This swinging scoop lifts a 42.7 mm, 46 g ball off the floor when a plunger strikes it.

Datum: pivot axis and middle plane.
- Pivot: two fixed 3 mm pins reach inward from walls 66.6 mm apart to 28.8 mm from the middle.
- Swing: 38° forward from rest.
- Floor: 27.5 mm below; keep 3 mm clear.
- Ball centre: 22.5 mm ahead, 6.2 mm below. Clear it at rest; meet it near 45°.
- Plunger: 3 mm thick, 16.8 mm below, pushing 120 N over 11.7 mm. An 11 mm wide collar pushes. Ahead of it runs a 5 mm stem, ending 7.5 mm on in a head 11 mm wide and 3 mm long, which must pull the flap back.
- Rest stop: a fixed edge 10.6 mm behind, 14 to 17 mm below.
- A second kicker passes through from 6 mm below to 4 mm above the axis. It is 59.6 mm wide up to 2 mm below the axis, and 56 mm wide higher up.
- Low mass; 6 a year.

The flap must be light, yet take 120 N on a 17.5 mm lever, 2.1 N m, in one blow. That puts about 100 N on the ball. It is milled from one block of 7075 and anodised black.

- **Width.** 66 mm leaves 0.3 mm at each wall. Arms of 2.7 mm leave 60.6 mm between them, so the second kicker passes with 0.5 mm a side.
- **Blade.** Between the arms everything above a sloping face is cut away. The face stands at 51° at rest, about 1 mm from the ball. It touches the ball at about 48° and swings on through 45°. The tip rests 3.7 mm above the floor.
- **Knuckle.** The collar pushes a 3.5 mm radius centred 17.5 mm below the pivot, so it bears on a curve, never on an edge, and slides about 3 mm over it as the flap turns. The same knuckle meets the rest stop.
- **Return.** A 17 x 5 mm window takes the plunger's head. A 5.8 mm slot, open below, takes the stem, so the flap drops over the plunger at assembly.

The part in CadQuery (millimetres):

```python
"""Chip flap."""

from math import acos, atan2, cos, degrees, hypot, radians, sin, sqrt, tan
import cadquery as cq

LEAD_IN = 0.3
PIVOT_Y = -67
PIVOT_Z = 27.5
PIVOT_EYE = 3.1
FLAP_HUB_R = 3.5
FLAP_W = 66
ARM_T = 2.7
TIP_Y, TIP_Z, TIP_LAND, SOLE_L, RAMP = -83.5, 8.8, 0.4, 5.5, 42
ELBOW_Y, ELBOW_Z, ELBOW_R, SCOOP_R = -76, 26.5, 3.5, 4.2
BLADE = 27  # slope between the arms as drawn, 24 degrees forward of rest: 51 degrees at rest, about 48 where it touches the ball
KNUCKLE, KNUCKLE_R, WAIST, RIB = 17.5, 3.5, 2, 3  # the plunger pushes a knuckle below the pivot; waist and rib lie behind and before its centre
FLAP_WINDOW, FLAP_SLOT_W, FLAP_SLOT_Z = (17, 5), 5.8, 13.3  # for the plunger's head and stem


def polar(r, angle):
    return r * cos(radians(angle)), r * sin(radians(angle))


def corner_near(x, y):
    return cq.selectors.NearestToPointSelector((x, y, 0))


def tangent_point(point, centre, r, side):
    """Where the line from point touches the circle, on one side or the other."""
    dx, dy = point[0] - centre[0], point[1] - centre[1]
    x, y = polar(r, degrees(atan2(dy, dx) + side * acos(r / hypot(dx, dy))))
    return centre[0] + x, centre[1] + y


FLAP_EDGE = (TIP_Y - PIVOT_Y, TIP_Z + TIP_LAND - PIVOT_Z)


def flap_body():
    """Origin on the pivot; x points rearward, y up. Drawn 24 degrees forward of rest; at rest the knuckle lies against the fixed edge behind it."""
    tip, front, knuckle = (TIP_Y - PIVOT_Y, TIP_Z - PIVOT_Z), ELBOW_Y - PIVOT_Y, (0, -KNUCKLE)
    scoop, elbow, heel = (front, FLAP_EDGE[1] + (front - tip[0]) * tan(radians(RAMP))), (front, ELBOW_Z - PIVOT_Z), (tip[0] + SOLE_L, tip[1])
    waist = (WAIST, -KNUCKLE)
    hub_back = tangent_point(waist, (0, 0), FLAP_HUB_R, 1)

    # where the back of the waist leaves the knuckle
    dx, dy = hub_back[0] - waist[0], hub_back[1] - waist[1]
    ux, uy = dx / hypot(dx, dy), dy / hypot(dx, dy)
    t = -WAIST * ux + sqrt(KNUCKLE_R**2 - (WAIST * uy) ** 2)
    neck = (waist[0] + t * ux, waist[1] + t * uy)

    return (
        cq.Workplane("XY")
        .moveTo(*tip)
        .lineTo(*heel)
        .lineTo(*tangent_point(heel, knuckle, KNUCKLE_R, 1))
        .threePointArc((KNUCKLE_R, -KNUCKLE), neck)
        .lineTo(*hub_back)
        .threePointArc((0, FLAP_HUB_R), tangent_point(elbow, (0, 0), FLAP_HUB_R, -1))
        .lineTo(*elbow)
        .lineTo(*scoop)
        .lineTo(*FLAP_EDGE)
        .close()
        .extrude(FLAP_W / 2, both=True)
        .edges(corner_near(*scoop) + corner_near(*neck) + corner_near(*heel))
        .fillet(SCOOP_R)
        .edges(corner_near(*elbow))
        .fillet(ELBOW_R)
    )


def flap_window():
    """The room for the plunger's head in front of the rib."""
    return (
        cq.Workplane("XZ")
        .center(-RIB - FLAP_WINDOW[1] / 2, 0)
        .slot2D(*FLAP_WINDOW, 90)
        .extrude(PIVOT_Z)
    )


between_arms = (
    cq.Workplane("XY")
    .box(FLAP_W, FLAP_W, FLAP_W - 2 * ARM_T, centered=(True, False, True))
    .rotate((0, 0, 0), (0, 0, 1), BLADE)
    .translate((*FLAP_EDGE, 0))
)
stem_slot = (
    cq.Workplane("XY")
    .box(KNUCKLE, KNUCKLE, FLAP_SLOT_W, centered=(False, False, True))
    .translate((-RIB, FLAP_SLOT_Z - PIVOT_Z - KNUCKLE, 0))
)

flap = flap_body().cut(between_arms).cut(flap_window()).cut(stem_slot)
for side in (">Z", "<Z"):
    flap = (
        flap.faces(side)
        .workplane(origin=(0, 0, 0))
        .cskHole(PIVOT_EYE, PIVOT_EYE + 2 * LEAD_IN, 90, depth=ARM_T)
    )

result = flap
```
